- Closes the front of a control box and shields its knobs from knocks and dragged cables.
- Datum: middle of the box's underside, x forward.
- Bent chassis: floor top at z = 2.28 mm; side walls' inner faces at y = ±73.72, with 2.5 mm inside bend radius. The walls end at x = 84 and are 64 mm high there.
- Control panel: top at z = 32.6, front edge at x = 81.52. Its tallest knob reaches z = 55.1.
- Two angle brackets offer M4 threads at y = ±65.72, z = 15, with their faces at x = 81.72.
- In front stands the weaver module: its rear wall is at x = 98.5, reaches z = 29 and covers the box's whole width.
- Four M4 slotted screws at x = ±89, y = ±53 hold the box down. They are driven from above, outside its end plates.
- Must come off from outside with a screwdriver.
- Dust, spatter, 40 °C.
- 200 a year.

A flat plate is enough, because the brackets already provide the threads. It is laser-cut from 2.28 mm 5052 sheet and powder-coated. At that thickness its front lies flush with the ends of the side walls at x = 84.

It stands on the chassis floor and rises to z = 63, 1 mm below the walls. That is 30.4 mm above the control panel and 7.9 mm above the tallest knob, so a dragged cable meets the plate first.

The width is 147.04 mm, which leaves 0.2 mm at each side for the coating. The lower corners are cut off by 2.5 mm to clear the chassis's bend radius; square corners would ride up on it. Two plain 4.5 mm holes meet the brackets' M4 threads and give a little room for alignment.

With the box in place, a straight screwdriver can't reach the plate's two screws: the weaver's rear wall is 14.5 mm in front of the plate and rises 14 mm above them. So the box's four hold-down screws are undone from above first. Once the box is lifted off, the plate comes off from outside with a screwdriver.

The part in CadQuery (millimetres):

```python
"""Control front plate. x = 0 is its inner face, which lies at x = 81.72 in the box; y and z are the box's."""

import cadquery as cq

BOTH = (-1, 1)
SHEET = 2.28
BEND_R = 2.5
CLEAR = {2.5: 2.9, 3: 3.4, 4: 4.5, 5: 5.5, 6: 6.6, 8: 9}
BRACKET_HOLE = 8
BRACKET_Z = 15
DRIVE_W = 152
DRIVE_IN_Y = DRIVE_W / 2 - SHEET
GUARD_HIGH = 64

top = GUARD_HIGH - 1

plate = (
    cq.Workplane("YZ")
    .center(0, (SHEET + top) / 2)
    .rect(2 * DRIVE_IN_Y - 0.4, top - SHEET)
    .extrude(SHEET)
    .edges("|X")
    .edges("<Z")
    .chamfer(BEND_R)
    .copyWorkplane(cq.Workplane("YZ", origin=(SHEET, 0, 0)))
    .pushPoints([(s * (DRIVE_IN_Y - BRACKET_HOLE), BRACKET_Z) for s in BOTH])
    .hole(CLEAR[4])
)

result = plate
```
